One bracket carries the camera equipment in the clear head of a swimming robot. Datum: centre of the collar's front face, in mm.
- Collar: M2.5 threads at 67.8 from the centre: left, right and top.
- Forward camera: barrel 19 × 75 on the axis, its rear end 82.5 ahead.
- Floor camera's micro servo: shaft down, 42 ahead; case 22.8 × 12.2, its middle 36.7 ahead; ears' underside 21.5 up, screws 27.8 apart. Its lead leaves at the top.
- Computer, 40 × 40: behind the face, centre 40 up, holes on 34 × 34.
- Inertial unit, 20 wide, 16 high, 4 thick: before the face, centre 48 up, on foam tape.
- Equipment tray: underside 3 up, M3 screws 8 behind, 40 to each side.
- The head's inside is 146 wide at the face, 111 at 36 ahead and 63 at 100 ahead. From there a clear tube, bore 21, runs on round the forward camera.
- Loads: the parts' own weight, 6 N from the tray's front end, and handling. Dry.
- Ten a year.

Five things have to be held at different depths and heights. In sheet metal that would take several brackets and their joints. Printed in PA12 it is one piece, and at ten a year no mould is needed.

A 3 mm plate lies on the collar: a bar across and a post up, so that the three screws are reached and most of the opening stays free. From the post an arm 8 mm thick runs forward, 44 mm wide at its root and 20 at its end, with two gussets below. The servo drops into its pocket from above, shaft first, so its lead never has to be threaded through.

A boom runs on from the arm to a slit collar, bored 19.1 mm, which grips 14 mm of the forward camera near its rear end. One screw closes the slit, and the camera can be slid and turned before that.

Behind the plate two blocks take threaded inserts for the tray. Four bosses, 4 mm high, keep the computer's solder side off the post. The inertial unit is taped to the post's flat front, above the arm.

The model, in build123d:

```python
"""Camera mount. x runs aft from the tip of the robot's snout, with the collar's front face at 164; z counts up from the collar's axis."""

import math
from build123d import *

Y = Vector(0, 1, 0)
Z = Vector(0, 0, 1)
SIDES = (-1, 1)  # left, right
PRINT_PLAY = 0.3  # round a piece that drops into a printed recess
CLEAR = {2: 2.4, 2.5: 2.9, 3: 3.4, 4: 4.5, 5: 5.5}  # clearance holes, ISO 273 medium
INSERT_D = 4
INSERT_HOLE = 6.5
TAPPING_PILOT = 1.8
COLLAR_X = 164
COLLAR_SCREW_R = 67.8
COLLAR_SCREW_ANGLES = (-90, 0, 90)
SERVO_EAR_T = 2.5
TRAY_T = 2
TRAY_TOP = 5
TRAY_SCREWS = [(172, -40), (172, 40)]
VIDEO_HOLES = 34
VIDEO_Z = 40
VIDEO_BOSS = (5.5, 4)
MOUNT_T, MOUNT_R, MOUNT_BAR, MOUNT_POST, MOUNT_WINDOW = 3, 70.5, 18, 44, (24, 12, 31)
PAN_X = 122
PAN_Z = 24
ARM_T, ARM_W, GUSSET_L, SHELF = 8, 20, 12, (14, 20, 8)
ARM_Z = PAN_Z - SERVO_EAR_T - ARM_T  # the pan servo drops in from above, shaft first, so its lead never passes the arm
PAN_L = 22.8
PAN_W = 12.2
PAN_EARS = 32.3
PAN_HOLES = 27.8
PAN_AXIS = 6.1
PAN_MID = PAN_AXIS - PAN_L / 2
BOW_CAMERA = (19, 75)
CLAMP_X, CLAMP_L, CLAMP_D, CLAMP_PLAY, CLAMP_SLIT, CLAMP_LUG, CLAMP_SCREW_Z, BOOM_W = 74, 14, 25, 0.1, 1.5, (9, 8), -15, 10


def polygon(points, plane=Plane.XZ):
    """A closed outline; a third number rounds that corner."""
    with BuildSketch(plane) as outline:
        Polygon(*[p[:2] for p in points], align=None)
        for p in points:
            if len(p) > 2:
                fillet(outline.vertices().sort_by_distance((*p[:2], 0))[0], p[2])
    return outline.sketch


def discs(d, spots, *planes):
    with BuildSketch(*planes) as outline:
        with Locations(*spots):
            Circle(d / 2)
    return outline.sketch


def grid(pitch, middle=(0, 0)):
    return [(middle[0] + a * pitch[0] / 2, middle[1] + b * pitch[1] / 2) for a in SIDES for b in SIDES]


def polar(r, angle):
    return r * math.cos(math.radians(angle)), r * math.sin(math.radians(angle))


UP = (Align.CENTER, Align.CENTER, Align.MIN)
DOWN = (Align.CENTER, Align.CENTER, Align.MAX)
COLLAR_SCREWS = [polar(COLLAR_SCREW_R, a) for a in COLLAR_SCREW_ANGLES]

face = Plane.YZ.offset(COLLAR_X)
nose = PAN_X - PAN_MID - PAN_EARS / 2 - 3
with BuildPart() as mount:
    with BuildSketch(face):
        Rectangle(2 * MOUNT_R, MOUNT_BAR)
        Rectangle(MOUNT_POST, MOUNT_R, align=(Align.CENTER, Align.MIN))
        Circle(MOUNT_R, mode=Mode.INTERSECT)
        with Locations((0, MOUNT_WINDOW[2])):
            SlotOverall(*MOUNT_WINDOW[:2], mode=Mode.SUBTRACT)
        with Locations(*[(y, z) for z, y in COLLAR_SCREWS]):
            Circle(CLEAR[2.5] / 2, mode=Mode.SUBTRACT)
    extrude(amount=-MOUNT_T)
    extrude(polygon([(nose, -ARM_W / 2, 5), (COLLAR_X - MOUNT_T, -MOUNT_POST / 2), (COLLAR_X - MOUNT_T, MOUNT_POST / 2), (nose, ARM_W / 2, 5)], Plane.XY.offset(ARM_Z)), amount=ARM_T, dir=Z)
    for side in SIDES:  # gussets
        gusset = [(COLLAR_X - MOUNT_T, ARM_Z + 1), (COLLAR_X - MOUNT_T - GUSSET_L, ARM_Z + 1), (COLLAR_X - MOUNT_T, -MOUNT_BAR / 2 + 1)]
        extrude(polygon(gusset, Plane.XZ.offset(side * (MOUNT_WINDOW[0] / 2 + MOUNT_T))), amount=MOUNT_T / 2, both=True)
    with Locations((PAN_X - PAN_MID, 0, ARM_Z)):
        Box(PAN_L + 2 * PRINT_PLAY, PAN_W + 2 * PRINT_PLAY, ARM_T, align=UP, mode=Mode.SUBTRACT)
        with GridLocations(PAN_HOLES, 0, 2, 1):
            Cylinder(TAPPING_PILOT / 2, ARM_T, align=UP, mode=Mode.SUBTRACT)
    front, rear, top = CLAMP_X - CLAMP_L / 2, CLAMP_X + CLAMP_L / 2, CLAMP_D / 2  # a boom carries the bow camera in a slit collar
    extrude(polygon([(front, top - 2), (rear, top - 2), (nose, ARM_Z), (nose + 2, ARM_Z), (nose + 2, ARM_Z + ARM_T), (nose, ARM_Z + ARM_T), (front, top + 2)]), amount=BOOM_W / 2, both=True)
    extrude(discs(CLAMP_D, [(0, 0)], Plane.YZ.offset(front)), amount=CLAMP_L)
    with Locations((CLAMP_X, 0, CLAMP_SCREW_Z)):
        Box(CLAMP_L, *CLAMP_LUG)
    extrude(discs(BOW_CAMERA[0] + CLAMP_PLAY, [(0, 0)], Plane.YZ.offset(front)), amount=CLAMP_L, mode=Mode.SUBTRACT)
    with Locations((CLAMP_X, 0, 0)):
        Box(CLAMP_L, CLAMP_SLIT, CLAMP_D, align=DOWN, mode=Mode.SUBTRACT)
    for d, side in ((CLEAR[2], -1), (TAPPING_PILOT, 1)):
        extrude(discs(d, [(CLAMP_X, CLAMP_SCREW_Z)], Plane.XZ), amount=CLAMP_LUG[0], dir=Y * side, mode=Mode.SUBTRACT)
    with Locations(*[(COLLAR_X + SHELF[0] / 2, y, TRAY_TOP - TRAY_T) for _, y in TRAY_SCREWS]):
        Box(*SHELF, align=DOWN)
    with Locations(*[(*p, TRAY_TOP - TRAY_T) for p in TRAY_SCREWS]):
        Hole(INSERT_D / 2, INSERT_HOLE)
    extrude(discs(VIDEO_BOSS[0], grid((VIDEO_HOLES, VIDEO_HOLES), (0, VIDEO_Z)), face), amount=VIDEO_BOSS[1])
    extrude(discs(TAPPING_PILOT, grid((VIDEO_HOLES, VIDEO_HOLES), (0, VIDEO_Z)), face.offset(VIDEO_BOSS[1])), amount=-VIDEO_BOSS[1] - MOUNT_T, mode=Mode.SUBTRACT)

result = mount.part
```
